- This piece carries the two fixed wheels of a 275 kg hand-pushed cart.
- Datum: the cart's middle plane. Everything is the same on both sides.
- Brackets: 6 mm steel plates from 235 to 241 mm, bored 20.2 mm; the piece rests in them.
- Wheels: bought, with ball bearings, bore 20 mm. The hub starts at 260 mm against a spacer and is 40 mm long; the tread's middle is at 288 mm.
- The welded chassis may be out by 1 mm on each side, and the wheels must still turn freely.
- Load: 1,350 N per wheel, doubled at sills.
- A fitter changes a wheel from outside with hand tools.
- 300 a year.

Since the wheels have their own bearings, the axle can stand still, and a plain bar, welded into the brackets, does the job. I saw it from 20 mm bright S235 and mask the wheel seats when the chassis is coated.

The wheel's load acts 47 mm outside the bracket: 2,700 N x 47 mm / 785 mm³ = 162 MPa at a sill, below the steel's 235 MPa.

The bar is 603 mm long, so each end stands 1.5 mm beyond the hub. A washer screwed on the end then clamps against the bar and not against the wheel, and the 1.5 mm take up the chassis's error. Each end has an M8 thread 18 mm deep for that screw. The drilled part starts well outside the bracket, where the bending is small.

CAD program (CadQuery, mm):

```python
"""Axle."""

from math import radians, tan
import cadquery as cq

PITCH = {8: 1.25}  # ISO 261
DRILL_POINT = 118
AXLE_D = 20
WHEEL_Y = 260
WHEEL_HUB_L = 40
WHEEL_PLAY = 1.5
THREAD_D = 8
THREAD_L = 18

end = WHEEL_Y + WHEEL_HUB_L + WHEEL_PLAY
core = THREAD_D - PITCH[THREAD_D]
depth = THREAD_L + 3 * PITCH[THREAD_D]
tip = depth + core / 2 / tan(radians(DRILL_POINT / 2))

# Tapped hole, ending in the drill's point
tapped = (
    cq.Workplane("XZ", origin=(0, 0, end))
    .polyline([
        (0, 0),
        (THREAD_D / 2, 0),
        (THREAD_D / 2, -THREAD_L),
        (core / 2, -THREAD_L),
        (core / 2, -depth),
        (0, -tip),
    ])
    .close()
    .revolve(360, (0, 0, 0), (0, 1, 0))
)

axle = (
    cq.Workplane("XY")
    .circle(AXLE_D / 2)
    .extrude(end, both=True)
    .cut(tapped)
    .cut(tapped.mirror("XY"))
)

result = axle
```
